An upright shaft takes a belt pulley's drive up into a gearbox. Measure upward from the pulley's top face. Two lip seals for a 30 mm shaft sit from 17 to 37 mm, and two 30 × 62 × 16 bearings have their undersides at 53 and 194 mm, with a loose spacer between them. A wheel of 70 teeth, module 2.5, −0.3 shift and 30 mm width is centred at 246 mm, on centres of 108.75 mm. The pulley is 50 mm deep with a 25 mm keyed bore, held by a washer and an M10 bolt from below. For new seals it must drop off the shaft in place, with only 47.5 mm free beneath it. Torque is 81 N m, 141 N m at a stall, at 406 rpm both ways; belt pull is about 1 kN. Volume: 600 a year.

The drop of 47.5 mm sets the lower end. I make the pulley seat 44 mm long, so the pulley comes free with 3.5 mm to spare. It has an 8 × 7 × 40 key and an M10 thread 22 mm deep. Torsion there is 16 × 81,000 / (π × 25³) = 26 MPa, before allowing for the keyway.

Centres of 108.75 mm at module 2.5 give 87 teeth, so the pinion has 17. It is cut on the shaft, 36 mm wide with +0.3 shift, above a 37 mm neck that lies under the tooth roots and stops the upper bearing.

Both bearings go on from below, over the seal track. The track is therefore ground to 29.9 mm and the bearing seats to 30.01 mm, and the shaft is eased to 29 mm between the bearings. A circlip groove under the lower bearing keeps the set together. The material is 42CrMo4 bar, bought quenched and tempered, then turned between centres, hobbed and ground.

The part in CadQuery (millimetres):

```python
"""Input shaft. Its lower end is z = 0, 44 under the pulley's top face.

The heights among the sizes are over the floor on which the machine stands: the pulley's top face is INPUT_SHOULDER_Z, 209.
PULLEY_TOP and PULLEY_HUB_L belong to the longer hub of the motor's pulley, whose lower face is level with this one's.
"""

from math import atan2, cos, degrees, hypot, pi, radians, sin, sqrt, tan
import cadquery as cq


def polar(radius, angle):
    """The point at a radius and angle from the origin."""
    return radius * cos(radians(angle)), radius * sin(radians(angle))


SLUDGE_D, DRAIN_D, FILLER_D = 9.73, 20.96, 26.44  # G1/8, G1/2 and G3/4, ISO 228
THREADS = {4: (0.7, 3.3), 6: (1, 5), 8: (1.25, 6.8), 10: (1.5, 8.5), 12: (1.75, 10.2), 16: (2, 14),
           SLUDGE_D: (0.907, 8.8), DRAIN_D: (1.814, 19), FILLER_D: (1.814, 24.5)}  # pitch, tap drill
DRILL_POINT, TAP_RUN_OUT = 140, 3  # a blind thread is drilled so many pitches deeper
CENTRE_D, CENTRE_PILOT, CENTRE_DEPTH, TAPPED_CENTRE_D = 8.5, 4, 7.5, 14  # centre holes, DIN 332
RELIEF_R, RELIEF_DEPTH, RELIEF_FLOOR, RELIEF_RAMP = 0.8, 0.3, 1.4, 15  # grinding relief DIN 509 E
BEARINGS = {"6206": (30, 62, 16, 40.2), "6307": (35, 80, 21, 49.4), "6308": (40, 90, 23, 56), "6214": (70, 125, 24, 87),
            "NJ308": (40, 90, 23, 57.5), "NJ215": (75, 130, 25, 94)}  # ISO 15: bore, outside, width; the inner ring's outside
KEYS = {25: (8, 7, 4, 3.3, 40), 28: (8, 7, 4, 3.3, 50), 38: (10, 8, 5, 3.3, 32), 48: (14, 9, 5.5, 3.8, 45),
        70: (20, 12, 7.5, 4.9, 100), 80: (22, 14, 9, 5.4, 63)}  # DIN 6885 by shaft: width, height, depth in shaft and hub, length
KEY_ROOT = 0.5  # radius in a keyway's corners, and chamfer of its key
CIRCLIP_GROOVE_D, CIRCLIP_GROOVE_W = 28.6, 1.6  # DIN 471, shaft 30
FAST = dict(module=2.5, pinion=17, wheel=70, face=30, web=12, hub_d=68, hub_l=40, bore=38, keys=1, z=455)
PRESSURE_ANGLE, SHIFT, BACKLASH, ROOT_RADIUS = 20, 0.3, 0.04, 0.3  # the last three in modules; pinions shift out, wheels in
PINION_EXTRA = 6  # a pinion is wider than its wheel
JOURNAL_FIT = 0.01
LEAD_IN = 1
PRESS_LEAD = (0.6, 2)
INPUT_BEARING = "6206"


def pinion_span(stage):
    return stage["z"] - (stage["face"] + PINION_EXTRA) / 2, stage["z"] + (stage["face"] + PINION_EXTRA) / 2


def tip_d(stage):
    return stage["module"] * (stage["pinion"] + 2 + 2 * SHIFT)


def pinion_steps(neck_d, stage):
    """The steps of a shaft for a pinion and for the neck under it, over which the hob runs out."""
    return [(d, top, TURNED) for d, top in zip((neck_d, tip_d(stage)), pinion_span(stage))]


def journal(bearing, top):
    return BEARINGS[bearing][0] + JOURNAL_FIT, top, GROUND


END_THREAD = (10, 22)
INPUT_SEAL = (29.9, 52, 10)
HOUSING_TOP = 419
INPUT_LOWER_Z = 262  # underside of the lower bearing
PULLEY_TOP = 220
PULLEY_HUB_L = 61
PULLEY_W = 50
INPUT_END_D = 25
INPUT_END_L = 44  # less than the 47.5 free under the pulley, which comes off in place, for new seals
PULLEY_Z = PULLEY_TOP - PULLEY_HUB_L
INPUT_SHOULDER_Z = PULLEY_Z + PULLEY_W
INPUT_FOOT = INPUT_SHOULDER_Z - INPUT_END_L
INPUT_UPPER_Z = HOUSING_TOP - BEARINGS[INPUT_BEARING][2]
INPUT_WAIST = (INPUT_LOWER_Z + BEARINGS[INPUT_BEARING][2] + 6, INPUT_UPPER_Z - 6)  # the shaft is eased between the bearings
INPUT_KEY_Z = INPUT_FOOT + INPUT_END_L / 2
GROUND, TURNED = True, False
INPUT_STEPS = [(INPUT_END_D - 0.02, INPUT_SHOULDER_Z, GROUND), (INPUT_SEAL[0], INPUT_LOWER_Z - LEAD_IN, GROUND), journal(INPUT_BEARING, INPUT_WAIST[0]),
               (29, INPUT_WAIST[1], TURNED), journal(INPUT_BEARING, HOUSING_TOP), *pinion_steps(37, FAST)]


def drilled(mouth, d, depth):
    """A hole under z = 0 that goes on from the section of its mouth as drilled, and ends in the drill's point."""
    points = [(0, 0), *mouth, (d / 2, -depth), (0, -depth - d / 2 / tan(radians(DRILL_POINT / 2)))]
    return cq.Workplane("XZ").polyline(points).close().revolve()


def tapped_hole(d, depth):
    pitch, core = THREADS[d]
    return drilled([(d / 2, 0), (d / 2, -depth), (core / 2, -depth)], core, depth + TAP_RUN_OUT * pitch)


def centre_hole():
    return drilled([(CENTRE_D / 2, 0), (CENTRE_PILOT / 2, (CENTRE_PILOT - CENTRE_D) / 2 / tan(radians(30)))], CENTRE_PILOT, CENTRE_DEPTH)


def tooth_gaps(module, teeth, shift, z, reach_z):
    """The gaps between involute teeth, with the root that the hob leaves, to reach_z either side of z; one tooth lies on +X."""
    alpha, pitch_r, rho = radians(PRESSURE_ANGLE), module * teeth / 2, ROOT_RADIUS * module
    clear_r, root_depth = pitch_r + (1.1 + shift) * module, (1.25 - shift) * module

    def hob_half_width(depth):
        return (pi / 4 + BACKLASH / 2) * module - (depth + shift * module) * tan(alpha)

    def cut_by(across, depth, normal):
        """Radius, and angle from the gap's middle, of the point that this point of the hob cuts."""
        reach = depth / tan(normal)
        return hypot(reach, pitch_r - depth), degrees(atan2(reach, pitch_r - depth) - (reach - across) / pitch_r)

    flank_depth = root_depth - rho * (1 - sin(alpha))
    clear_depth = (pitch_r * sin(alpha) - sqrt(clear_r**2 - (pitch_r * cos(alpha)) ** 2)) * sin(alpha)
    land = hob_half_width(flank_depth) - rho * cos(alpha)
    root = [cut_by(land + rho * cos(n), root_depth - rho * (1 - sin(n)), n) for n in map(radians, (90, 45, PRESSURE_ANGLE))]
    flank = [cut_by(hob_half_width(d), d, alpha) for d in (flank_depth + (clear_depth - flank_depth) * k / 4 for k in range(5))]
    right_root, right_flank = [polar(r, -a) for r, a in root], [polar(r, -a) for r, a in flank]
    left_root, left_flank = [polar(r, a) for r, a in root], [polar(r, a) for r, a in flank]
    gap = (
        cq.Workplane("XY", origin=(0, 0, z))
        .moveTo(*right_root[0])
        .threePointArc(right_root[1], right_root[2])
        .spline(right_flank[1:], includeCurrent=True)
        .threePointArc((flank[-1][0], 0), left_flank[-1])
        .spline(left_flank[-2::-1], includeCurrent=True)
        .threePointArc(left_root[1], left_root[0])
        .threePointArc((root[0][0], 0), right_root[0])
        .wire()
        .extrude(reach_z, both=True)
    )
    turns = [cq.Location((0, 0, 0), (0, 0, 1), (k + 0.5) * 360 / teeth) for k in range(teeth)]
    return cq.Workplane("XY").newObject([solid.moved(turn) for turn in turns for solid in gap.solids().vals()])


def key_seat(d, z):
    """A DIN 6885 seat in a shaft along Z, centred at z."""
    width, height, depth, _, length = KEYS[d]
    return (
        cq.Workplane("YZ", origin=(d / 2 - depth, 0, z))
        .slot2D(length, width, 90)
        .extrude(height)
        .faces("<X")
        .edges()
        .fillet(KEY_ROOT)
    )


def turned_shaft(foot, steps):
    """A stepped shaft with round roots. A ground seat starts with a taper, and ends in a relief where it meets a shoulder."""
    radii, heights = [0, *(d / 2 for d, _, _ in steps), 0], [0, *(top - foot for _, top, _ in steps)]
    points, inner_corners = [(0, 0)], []
    for k, (d, _, ground) in enumerate(steps):
        r = d / 2
        for z, way, other in ((heights[k], 1, radii[k]), (heights[k + 1], -1, radii[k + 2])):
            drop = r - other
            if abs(drop) < RELIEF_DEPTH:  # a slight step is a plain taper
                points.append((r, z + way * LEAD_IN / 2))
                continue
            if drop > 0:
                rise, run = PRESS_LEAD if ground else (LEAD_IN, LEAD_IN)
                end = [(r - min(rise, drop), z), (r, z + way * run)]
            elif ground:
                ramp = RELIEF_FLOOR + RELIEF_DEPTH / tan(radians(RELIEF_RAMP))
                end = [(r - RELIEF_DEPTH, z), (r - RELIEF_DEPTH, z + way * RELIEF_FLOOR), (r, z + way * ramp)]
            else:
                end = [(r, z)] if -drop > PRESS_LEAD[0] else []
            if drop < 0:
                inner_corners += end[:1]
            points += end[::way]
    section = (
        cq.Sketch()
        .polygon([*points, (0, heights[-1]), points[0]])
        .vertices()
        .filter(lambda v: any(hypot(v.X - x, v.Y - y) < 1e-4 for x, y in inner_corners))
        .fillet(RELIEF_R)
        .reset()
    )
    return cq.Workplane("XZ").placeSketch(section).revolve()


def pinion_shaft(foot, steps, stage, seat_d, seat_z):
    """A shaft with a centre hole in its top, the stage's pinion cut on it and one key seat."""
    low, high = pinion_span(stage)
    return (
        turned_shaft(foot, steps)
        .cut(centre_hole().translate((0, 0, steps[-1][1] - foot)))
        .cut(tooth_gaps(stage["module"], stage["pinion"], SHIFT, stage["z"] - foot, (high - low) / 2 + RELIEF_R))
        .cut(key_seat(seat_d, seat_z - foot))
    )


shaft = pinion_shaft(INPUT_FOOT, INPUT_STEPS, FAST, INPUT_END_D, INPUT_KEY_Z)

# tapped centre hole, DIN 332 D
shaft = (
    shaft.cut(tapped_hole(*END_THREAD).rotate((0, 0, 0), (1, 0, 0), 180))
    .faces("<Z")
    .workplane(origin=(0, 0, 0))
    .cskHole(END_THREAD[0], TAPPED_CENTRE_D, 60, END_THREAD[1])
)

circlip_groove = (
    cq.Workplane("XY", origin=(0, 0, INPUT_LOWER_Z - INPUT_FOOT))
    .circle(CIRCLIP_GROOVE_D)
    .circle(CIRCLIP_GROOVE_D / 2)
    .extrude(-CIRCLIP_GROOVE_W)
)

result = shaft.cut(circlip_groove)
```
